- Half the body of a toy solar car. Two identical ones, one turned round, join end to end through 1 mm foam tape and must align themselves. Children assemble them by hand, below 50 N.
- Datum: joint face, underside, mid-width.
- Axle: 2.0 mm steel, 28 mm out, 4.5 mm up. Collar and spacers, 4 mm across, start 10.3 mm either side of mid-width.
- Motor, in one of the two: can 24.4 mm across, 12.3 mm long, front edge rounded 0.9 mm. Its axis is parallel to the axle, 14.65 mm out and 13.5 mm up; its face is 10.8 mm from mid-width on the gear side.
- Gear teeth sweep past 12.7 mm from mid-width. The gear's 5.6 mm hub can come in to 11.9 mm.
- A flat panel is taped on top; the other block's bay stores leads, and a push switch is taped to its outer end, the tape wrapped 4.5 mm round the sides.
- Loads: 12.5 N at each axle hole; about 100 N on the motor, axially, in a fall.
- Room: 36 mm long, 34 mm high.
- 40,000 a year.

The motor must snap in and keep its distance from the axle, so bay and axle holes belong in one moulding. ABS is stiff enough for the holes and springs enough for the jaws.

The bay is 24.8 mm across and open 15 mm wide below. Two ribs on a 24.1 mm circle push the can against a third, at the can's own radius, on the axle side. Two stops, 6 mm wide and 1.2 mm thick, reach over the can's face; two 0.4 mm barbs catch its back. The stops end 12.0 mm from mid-width, clear of the teeth, and are relieved round the axle for collar and hub.

A 2.4 mm peg and a 2.5 mm socket stand 5 mm either side of mid-width, so a block turned round fits its twin. The joint face has no draft, so the two sit square.

Pockets from below and from the joint face core the thick corners. They leave 2.5 mm side walls, which carry the 2.2 mm axle holes.

The model, in FreeCAD:

```python
"""Body block: X outward from the joint face, Y up from the underside, Z from mid-width toward the gear side."""

from math import cos, radians, sin, tan
import FreeCAD as App
import Part
from FreeCAD import Vector

DRAFT = 0.6  # degrees, on faces along a mould's pull
SLOPE = tan(radians(DRAFT))
SHUT_OFF = 3.5  # degrees, where a mould's steel shuts on steel
SHUT_SLOPE = tan(radians(SHUT_OFF))
LEAD_IN = 0.3
BEARING_BORE = 2.2  # runs on a shaft
MODULE = 0.5
PINION_TEETH, GEAR_TEETH = 13, 51
CENTRES = MODULE * (PINION_TEETH + GEAR_TEETH) / 2 + 0.1
MESH_ANGLE = 34  # the motor lies so far above the axle's level
MOTOR_D = 24.4
CAN_L = 12.3
MOTOR_PROUD = 0.8
BLOCK_L, BLOCK_H, BLOCK_W, BLOCK_EDGE = 32.5, 30.5, 20, 0.4
BROW_L, BROW_H, CHIN = 5.5, 4.5, 1.2  # the chamfers of the outer end
NAPE, JAW_ROUND = 1.2, 1.2  # the chamfer over the joint face, and the jaws' tips
AXLE_AT = (28, 4.5)
BAY_AT = (AXLE_AT[0] - CENTRES * cos(radians(MESH_ANGLE)), AXLE_AT[1] + CENTRES * sin(radians(MESH_ANGLE)))
BAY_D, BAY_DRAFT, BAY_GAP = 24.8, 0.8, 15  # takes a 300-size motor; open below, so that its jaws spring
GRIP_D, GRIP_W, GRIP_ANGLES = 24.1, 0.9, (120 - MESH_ANGLE, 240 - MESH_ANGLE)  # two ribs that spring the can against a third
STOP_ANGLES = (-MESH_ANGLE, 150 - MESH_ANGLE)  # two stops reach over the can's face, behind the gear and under the panel
STOP_W, STOP_T, STOP_TIP_R, STOP_FOOT_R, STOP_ROOT, STOP_RELIEF_R = 6, 1.2, 10.6, 14.1, 0.5, 2.5
BARB, BARB_W, BARB_L, BARB_PLAY = 0.4, 3, 6.5, 0.2  # two barbs on the springing ribs snap behind the can
MOTOR_X = BLOCK_W / 2 + MOTOR_PROUD  # the can's face, from the block's middle
BARB_Z = MOTOR_X - CAN_L - BARB_PLAY
PEG_D, PEG_L, PEG_PLAY, PEG_Y, PEG_Z = 2.4, 3, 0.1, 5, 5  # each block's peg enters the other's socket through the tape
CROSS_HOLE_D, HOLE_EDGE, OUTER_HOLE_AT = 2.6, 0.2, (23, 26)
INNER_HOLE_AT = (4, 24.5)  # under the panel's overhang
DIMPLE_D, DIMPLE_DEPTH, DIMPLE_AT = 2.2, 1.4, (29.8, 16)  # under the switch pad
MARK_D, MARK_DEPTH, MARK_AT = 4, 0.2, (28.5, 25)
TOP_GROOVE_X, TOP_GROOVE_W, TOP_GROOVE_DEPTH = 24, 2.2, 1.8  # under the panel
END_GROOVE_Y, END_GROOVE_W, END_GROOVE_DEPTH, END_NOTCH_DEPTH = 20.3, 1.6, 1.2, 2.4
SIDE_WALL, END_WALL, WALL = 2.5, 2.2, 1.3  # round the cored pockets
END_POCKET_TOP, POCKET_CORNER = 26, 0.5
JOINT_POCKET_FOOT, JOINT_POCKET_L = 17, 20.4
TYRE_R = 21.5
X, Y, Z = Vector(1, 0, 0), Vector(0, 1, 0), Vector(0, 0, 1)


def polygon_face(points):
    """A flat face with the given corners."""
    return Part.Face(Part.makePolygon(points + points[:1]))


def rounded_outline(points, radii, z=0, inset=0):
    """A closed wire round counter-clockwise points, set in by inset; radii gives the rounded corners by index."""
    corners = []
    for i in range(len(points)):
        before, at, after = [Vector(*points[j % len(points)], z) for j in (i - 1, i, i + 1)]
        u, v = (at - before).normalize(), (after - at).normalize()
        nu, nv = Vector(-u.y, u.x, 0), Vector(-v.y, v.x, 0)
        mitre = (nu + nv) * (1 / (1 + u.dot(v)))
        at = at + mitre * inset
        if i in radii:
            side = 1 if u.cross(v).z > 0 else -1  # -1 at a re-entrant corner
            reach = side * (radii[i] - side * inset)
            centre = at + mitre * reach
            corners.append((centre - nu * reach, centre - (nu + nv).normalize() * reach, centre - nv * reach))
        else:
            corners.append((at,))
    edges = []
    for corner, following in zip(corners, corners[1:] + corners[:1]):
        if len(corner) == 3:
            edges.append(Part.Arc(*corner).toShape())
        edges.append(Part.LineSegment(corner[-1], following[0]).toShape())
    return Part.Wire(edges)


def groove_outline(at, outward, depth, width, radius, z):
    """A round-bottomed groove into the face at the given point; width sets the centre of its round bottom."""
    face = Vector(*at, z)
    centre, mouth = face - outward * (depth - width / 2), face + outward * depth
    across = Z.cross(outward) * radius
    return Part.Wire([
        Part.LineSegment(centre - across, mouth - across).toShape(),
        Part.LineSegment(mouth - across, mouth + across).toShape(),
        Part.LineSegment(mouth + across, centre + across).toShape(),
        Part.Arc(centre + across, centre - outward * radius, centre - across).toShape(),
    ])


def countersunk_hole(at, direction, radius, sink_radius, depth):
    """The room of a hole with a 90 degree countersink."""
    return Part.makeCylinder(radius, depth, at, direction).fuse(Part.makeCone(sink_radius, 0, sink_radius, at, direction))


def ring_block(profile, widths):
    """A block on +X: a ring of the given section, cut to the given widths at their heights."""
    ring = polygon_face([Vector(0, -r, z) for r, z in profile]).revolve(Vector(), Z, 180)
    sides = [Vector(0, w / 2, z) for w, z in widths] + [Vector(0, -w / 2, z) for w, z in reversed(widths)]
    return ring.common(polygon_face(sides).extrude(X * (TYRE_R + 1)))


def cored_pocket(outline, axis, mouth, depth):
    """A side core's room: the outline less the bay's tube, between side walls that open toward the mouth."""
    half = BLOCK_W / 2 - SIDE_WALL
    tube = BAY_D / 2 + WALL
    radii = {i: POCKET_CORNER for i, p in enumerate(outline)
             if Vector(*p).dot(axis) > 0 and (Vector(*p) - Vector(*BAY_AT)).Length > tube}
    room = Part.Face(rounded_outline(outline, radii, -BLOCK_W / 2)).extrude(Z * BLOCK_W)
    room = room.cut(Part.makeCylinder(tube, BLOCK_W + 2, Vector(*BAY_AT, -BLOCK_W / 2 - 1)))
    narrow = half - depth * SLOPE
    across = axis.cross(Z) * BLOCK_L
    walls = [(mouth, -half), (mouth + depth, -narrow), (mouth + depth, narrow), (mouth, half)]
    return room.common(polygon_face([axis * a + Z * z - across for a, z in walls]).extrude(across * 2))


def block_pockets():
    """The three pockets that keep the block's walls thin: two from below, one from the joint face."""
    x, y = BAY_AT
    tube = BAY_D / 2 + WALL
    start = -LEAD_IN
    lean = END_POCKET_TOP * SLOPE
    end, roof, jaw = BLOCK_L - END_WALL, BLOCK_H - NAPE - WALL / 2, BAY_GAP / 2 + WALL
    outer = [(x + jaw, start), (end + lean / 2, start), (end - lean / 2, END_POCKET_TOP), (x + tube + lean / 2, END_POCKET_TOP),
             (x + tube, y - WALL), (x + jaw + lean / 2, y - WALL)]
    inner = [(END_WALL, start), (x - jaw, start), (x - jaw - lean / 2, y / 2), (END_WALL + lean / 4, y / 2)]
    upper = [(start, JOINT_POCKET_FOOT), (x, JOINT_POCKET_FOOT + lean), (x - WALL, y + tube), (JOINT_POCKET_L, y + tube + lean / 4),
             (JOINT_POCKET_L, roof - lean), (start, roof)]
    return [cored_pocket(outer, Y, start, BLOCK_H), cored_pocket(inner, Y, start, BLOCK_H), cored_pocket(upper, X, start, BLOCK_L)]


def stop_widths():
    """A motor stop's widths at their heights: it narrows from the bay's waist outward."""
    return [(STOP_W + 2 * (MOTOR_X - z) * SHUT_SLOPE, z) for z in (BARB_Z, MOTOR_X + STOP_T)]


def motor_seat():
    """What holds the motor, about its axis: it comes from -Z, spreads the jaws at the barbs, and ends against the stops."""
    half, bay, can, grip = BLOCK_W / 2, BAY_D / 2, MOTOR_D / 2, GRIP_D / 2
    buried, land = bay + WALL / 2, can + BARB_PLAY / 4
    foot, flat, top, barb_foot = half - 2 * LEAD_IN, half - SIDE_WALL, MOTOR_X + STOP_T, BARB_Z - BARB_L
    lean = BLOCK_W * SLOPE
    datum = ring_block([(buried, -foot), (buried, MOTOR_X), (can, MOTOR_X), (can, -flat)], [(GRIP_W - lean, -foot), (GRIP_W + lean, MOTOR_X)])
    rib = ring_block([(buried, -foot), (buried, foot), (grip, flat), (grip, -flat)], [(GRIP_W - lean, -foot), (GRIP_W + lean, BARB_Z), (GRIP_W - lean, foot)])
    barb = ring_block([(buried, barb_foot), (buried, BARB_Z), (grip - BARB, BARB_Z), (grip - BARB, BARB_Z - 2 * LEAD_IN), (bay + LEAD_IN / 2, barb_foot)],
                      [(BARB_W - lean, barb_foot), (BARB_W, BARB_Z)])
    stop = ring_block([(bay, BARB_Z), (buried, BARB_Z), (buried, foot), (STOP_FOOT_R, foot), (STOP_FOOT_R - LEAD_IN, MOTOR_X), (buried, top), (STOP_TIP_R + LEAD_IN, top),
                       (STOP_TIP_R, MOTOR_X), (land - STOP_ROOT, MOTOR_X), (land, MOTOR_X - STOP_ROOT)], stop_widths())
    # The rib toward the axle stands at the can's radius and sets the mesh
    features = [(datum, -MESH_ANGLE), *[(shape, angle) for angle in GRIP_ANGLES for shape in (rib, barb)], *[(stop, angle) for angle in STOP_ANGLES]]
    return [shape.rotated(Vector(), Z, angle) for shape, angle in features]


half, bay = BLOCK_W / 2, BAY_D / 2
seat = motor_seat()

# The outline with the gap between the jaws; the joint face is square, without draft
gap_start, gap_end, gap_top = BAY_AT[0] - BAY_GAP / 2, BAY_AT[0] + BAY_GAP / 2, BAY_AT[1] / 2
outline = [(-LEAD_IN, 0), (gap_start, 0), (gap_start, gap_top), (gap_end, gap_top), (gap_end, 0),
           (BLOCK_L - CHIN, 0), (BLOCK_L, CHIN), (BLOCK_L, BLOCK_H - BROW_H), (BLOCK_L - BROW_L, BLOCK_H),
           (NAPE, BLOCK_H), (-LEAD_IN, BLOCK_H - NAPE - LEAD_IN)]
jaw_tips = {1: JAW_ROUND, 4: JAW_ROUND}
block = Part.makeLoft([rounded_outline(outline, jaw_tips), rounded_outline(outline, jaw_tips, half, half * SLOPE)], True, True)
block = block.cut(Part.makeBox(1, BLOCK_H + 2, half + 2, Vector(-1, -1, -1)))
block = block.makeChamfer(BLOCK_EDGE, [e for e in block.Edges if e.BoundBox.ZMin > half - 0.01])

# The grooves across the top and the end
for at, outward, depth, width in (((TOP_GROOVE_X, BLOCK_H), Y, TOP_GROOVE_DEPTH, TOP_GROOVE_W),
                                  ((BLOCK_L, END_GROOVE_Y), X, END_GROOVE_DEPTH, END_GROOVE_W)):
    block = block.cut(Part.makeLoft([groove_outline(at, outward, depth, width, width / 2, 0),
                                     groove_outline(at, outward, depth, width, width / 2 + half * SLOPE, half)], True, True))
notch_w = END_GROOVE_W + 3 * half * SLOPE
notch = Part.Face(groove_outline((BLOCK_L, END_GROOVE_Y), X, END_NOTCH_DEPTH, notch_w, notch_w / 2, half))
block = block.cut(notch.extrude(Z * -DIMPLE_DEPTH))

# Axle bearing, cross holes and marks
for hole in (
    countersunk_hole(Vector(*AXLE_AT, half), -Z, BEARING_BORE / 2, BEARING_BORE / 2 + LEAD_IN, SIDE_WALL + 2 * LEAD_IN),
    countersunk_hole(Vector(*INNER_HOLE_AT, half), -Z, CROSS_HOLE_D / 2, CROSS_HOLE_D / 2 + HOLE_EDGE, SIDE_WALL + 2 * LEAD_IN),
    Part.makeCone(CROSS_HOLE_D / 2 - half * SLOPE, CROSS_HOLE_D / 2, half, Vector(*OUTER_HOLE_AT, 0)),
    Part.makeCone(CROSS_HOLE_D / 2 - HOLE_EDGE, CROSS_HOLE_D / 2 + HOLE_EDGE, 2 * HOLE_EDGE, Vector(*OUTER_HOLE_AT, half - 2 * HOLE_EDGE)),
    Part.makeCylinder(DIMPLE_D / 2, DIMPLE_DEPTH, Vector(*DIMPLE_AT, half - DIMPLE_DEPTH)),
    Part.makeCylinder(MARK_D / 2, MARK_DEPTH, Vector(*MARK_AT, half - MARK_DEPTH)),
):
    block = block.cut(hole)
block = block.fuse(block.mirror(Vector(), Z)).removeSplitter()

# Motor bay, narrowest at the barbs, with a lead-in at each mouth
far, near = (bay + depth * tan(radians(BAY_DRAFT)) for depth in (half + BARB_Z, half - BARB_Z))
bay_profile = [(0, -half), (far + LEAD_IN, -half), (far, LEAD_IN - half), (bay, BARB_Z), (near, half - LEAD_IN), (near + LEAD_IN, half), (0, half)]
bay_section = polygon_face([Vector(BAY_AT[0] + r, BAY_AT[1], z) for r, z in bay_profile])
block = block.cut(bay_section.revolve(Vector(*BAY_AT), Z, 360))

# The motor's seat, relieved round the axle for collar, hub and spacer
block = block.fuse([shape.translated(Vector(*BAY_AT)) for shape in seat]).removeSplitter()
block = block.cut(Part.makeCone(STOP_RELIEF_R, STOP_RELIEF_R + 2 * LEAD_IN, MOTOR_PROUD + STOP_T, Vector(*AXLE_AT, half)))

# Peg and socket, which set the two blocks and their axles in line
peg = Part.makeCylinder(PEG_D / 2, PEG_L - LEAD_IN, Vector(0, PEG_Y, PEG_Z), -X)
peg_tip = Part.makeCone(PEG_D / 2, PEG_D / 2 - LEAD_IN, LEAD_IN, Vector(LEAD_IN - PEG_L, PEG_Y, PEG_Z), -X)
block = block.fuse([peg, peg_tip])
block = block.cut(countersunk_hole(Vector(0, PEG_Y, -PEG_Z), X, (PEG_D + PEG_PLAY) / 2, (PEG_D + PEG_PLAY) / 2 + LEAD_IN, END_WALL + LEAD_IN))
for pocket in block_pockets():
    block = block.cut(pocket)

result = block.removeSplitter()
Part.show(result)
```
